Inside a robot's turning column, a horizontal part closes the box and carries the two upright cheeks that hold the arm's shoulder. Positions count from the turning axis, x rearward and y to the far side.

- Column walls: inner faces at y = ±198.65, x = -438.65 in front and x = -51.35 behind. The two front corners are bent to a 16 mm inside radius.
- The cheeks are 19 mm thick and stand against the side walls.
- Two stop brackets, 25.4 mm thick, stand at y = ±114.5 against the front wall. In a crash each takes 65 kN, mostly downward at one end of the arm's travel and mostly forward at the other, and passes it on to that wall and to this part.
- Cables pass upward at (-400, -153), three of 8 mm, and at (-400, 153), one of 15 and one of 8 mm. They must not chafe.

One per robot, 150 a year.

The deck ties walls, cheeks and stop brackets into one box. In a crash each bracket passes its 65 kN partly to the front wall and partly to the deck, which must stay stiff under it and under the cheeks. So I take 19.05 mm S235 plate, as thick as the cheeks and 27 times as stiff in bending as a 6.35 mm sheet.

It is laser-cut to 387.3 × 397.3 mm, which fills the column and lets all four edges be welded. That keeps the box square when the arm twists it. The front corners have a 16.5 mm radius, to clear the 16 mm bends of the side walls.

Two 40 mm holes sit where the cables rise. They take rubber grommets, so no lead touches a cut edge. Nothing else is machined, since the deck locates no bearing.

The part in FreeCAD (millimetres):

```python
"""Turret deck."""

import FreeCAD as App
import Part
from FreeCAD import Vector

WALL = 6.35
PLATE = 19.05
COLUMN_HALF = 205
CHEEK_FACE = COLUMN_HALF - WALL

COLUMN_FRONT = -445
COLUMN_REAR = -45
CORNER = 16
GROMMET = 40
DECK_FRONT, DECK_REAR, DECK_GROMMETS = COLUMN_FRONT + WALL, COLUMN_REAR - WALL, [(-400, -153), (-400, 153)]

deck = Part.makeBox(DECK_REAR - DECK_FRONT, 2 * CHEEK_FACE, PLATE, Vector(DECK_FRONT, -CHEEK_FACE, 0))
front_corners = [
    e for e in deck.Edges
    if abs(e.CenterOfMass.x - DECK_FRONT) < 0.01 and e.BoundBox.ZLength > PLATE / 2
]
deck = deck.makeFillet(CORNER + 0.5, front_corners)

for x, y in DECK_GROMMETS:
    deck = deck.cut(Part.makeCylinder(GROMMET / 2, PLATE + 2, Vector(x, y, -1)))

result = deck
Part.show(result)
```
